It closes a slurry pump from above and joins the casing to the bearing housing. Heights are from its wet face, upward.

- An impeller turns 1 mm below the wet face.
- Casing: 228 mm bore, its top face at 29 mm, six M8 threads on a 248 mm circle. The joint must hold 3 bar.
- Bearing housing: a foot of 167.86 mm diameter, standing at 18 mm, with four M8 threads on 150 mm. It must be centred on the casing and is screwed on before the impeller. An O-ring in the foot's face, in a groove from 127 to 135 mm across, seals on this plate and keeps sludge from the oil.
- A mechanical seal for a 30 mm shaft has its lower seat here: 55 mm across, 8 mm thick, in a rubber cup, top at 12 mm. Pump pressure pushes it upward.
- A loose ring, 123.4 mm across and 6 mm thick, lies on the seat, under the housing's foot.
- Sandy sludge below, oil above. 40 pumps a year, one in each.

All fits here are round and share one axis, so the plate is turned from a slice of C45 bar. Bore, seal seat and housing recess can then be made true to each other. It is drilled and painted, with the fits masked.

A 227.7 mm spigot centres it in the casing and carries an O-ring in a groove. Its 10 mm flange takes the six screws. Pressure lifts it with 0.3 MPa x 40,700 mm² = 12 kN, or 2 kN a screw.

Inside, the recesses go down in steps: 168 mm for the housing's foot, 124 mm for the loose ring, 55 mm for the seat. The foot presses the ring onto the seat, so pressure can't push it out. Below the ring 12 mm of plate remain. Taken as that thin everywhere, and doubled for the bore, the stress is about 70 MPa.

The housing's screws come from the wet side. Their 8 mm heads sit in 9 mm deep recesses, clear of the impeller. Sludge that creeps along the screws stops at the housing's O-ring. That needs a smooth, unpainted face at 18 mm, between the 124 mm recess and the screw holes, which begin at 141 mm.

The part in build123d (millimetres):

```python
"""Back plate."""

import math
from build123d import *

OPENING_D, COVER_D, PUMP_FLANGE_T, SPIGOT_L, PUMP_BOLTS = 228, 268, 10, 29, 248
WEB_T = 18
HOUSING_BOLTS = 150
HOUSING_FOOT = (168, 24)
SEAL_SEAT = (55, 8)
SEAT_RING = (50, 124, 6)
CLEAR = {3: 3.4, 4: 4.5, 5: 5.5, 6: 6.6, 8: 9, 10: 11, 12: 13.5, 16: 17.5}
DOWN = (Align.CENTER, Align.CENTER, Align.MAX)


def sin(degrees):
    return math.sin(math.radians(degrees))


def cos(degrees):
    return math.cos(math.radians(degrees))


def polar(radius, angle, centre=(0, 0)):
    return centre[0] + radius * cos(angle), centre[1] + radius * sin(angle)


def bolt_circle(diameter, count, start=0):
    return [polar(diameter / 2, start + 360 * k / count) for k in range(count)]


def outline(*corners, plane=Plane.XY):
    """A closed outline through corners (x, y) or (x, y, radius)."""
    with BuildSketch() as sketch:
        with BuildLine():
            Polyline([corner[:2] for corner in corners], close=True)
        make_face()
        for x, y, radius in (corner for corner in corners if len(corner) == 3):
            fillet(sketch.vertices().sort_by_distance((x, y))[0], radius)
    face = sketch.face()
    return plane * (face if face.normal_at().Z > 0 else -face)


def turned(*corners, lead_in=0.5):
    """Half section of a round piece through (diameter, z), anticlockwise; outside corners get a lead-in chamfer."""
    points, broken = [Vector(d / 2, z) for d, z in corners], []
    for before, corner, after in zip(points[-1:] + points, points, points[1:] + points[:1]):
        back, on = before - corner, after - corner
        square = abs(back.normalized().dot(on.normalized())) < 0.01
        if lead_in and corner.X > 0 and square and on.cross(back).Z > 0 and min(back.length, on.length) > 2.2 * lead_in:
            broken += [corner + back.normalized() * lead_in, corner + on.normalized() * lead_in]
        else:
            broken.append(corner)
    return outline(*[(point.X, point.Y) for point in broken], plane=Plane.XZ)


def facing(origin, normal, x=None):
    return Plane(origin=origin, x_dir=x or ((1, 0, 0) if abs(normal[0]) < 0.5 else (0, 1, 0)), z_dir=normal)


def holes(plane, points, diameter, depth):
    """Round holes, sunk from the plane."""
    with Locations(plane), Locations(*points):
        Cylinder(diameter / 2, depth, align=DOWN, mode=Mode.SUBTRACT)


def top(z):
    return Plane.XY.offset(z)


def underside(z):
    return facing((0, 0, z), (0, 0, -1))


def spigot_with_groove(low):
    """Corners of a pump cover's spigot from its free end at low, with the groove of a 3.5 mm O-ring."""
    spigot, root, groove = OPENING_D - 0.3, OPENING_D - 5.6, low + SPIGOT_L - 10
    return (spigot, low), (spigot, groove - 2.5), (root, groove - 2.5), (root, groove + 2.5), (spigot, groove + 2.5), (spigot, low + SPIGOT_L)


SEAT_TOP = WEB_T - SEAT_RING[2]  # the seal's lower seat, above the back plate's underside

height, floor = SPIGOT_L + PUMP_FLANGE_T, SEAT_TOP - SEAL_SEAT[1]
with BuildPart() as part:
    revolve(turned((44, 0), *spigot_with_groove(0), (COVER_D, SPIGOT_L), (COVER_D, height), (200, height), (200, WEB_T + 4), (HOUSING_FOOT[0], WEB_T + 4), (HOUSING_FOOT[0], WEB_T),
                   (SEAT_RING[1], WEB_T), (SEAT_RING[1], SEAT_TOP), (SEAL_SEAT[0], SEAT_TOP), (SEAL_SEAT[0], floor), (44, floor)))
    holes(top(height), bolt_circle(PUMP_BOLTS, 6), CLEAR[8], PUMP_FLANGE_T)
    holes(underside(0), bolt_circle(HOUSING_BOLTS, 4, 45), CLEAR[8], WEB_T)
    holes(underside(0), bolt_circle(HOUSING_BOLTS, 4, 45), 15, 9)

result = part.part
```
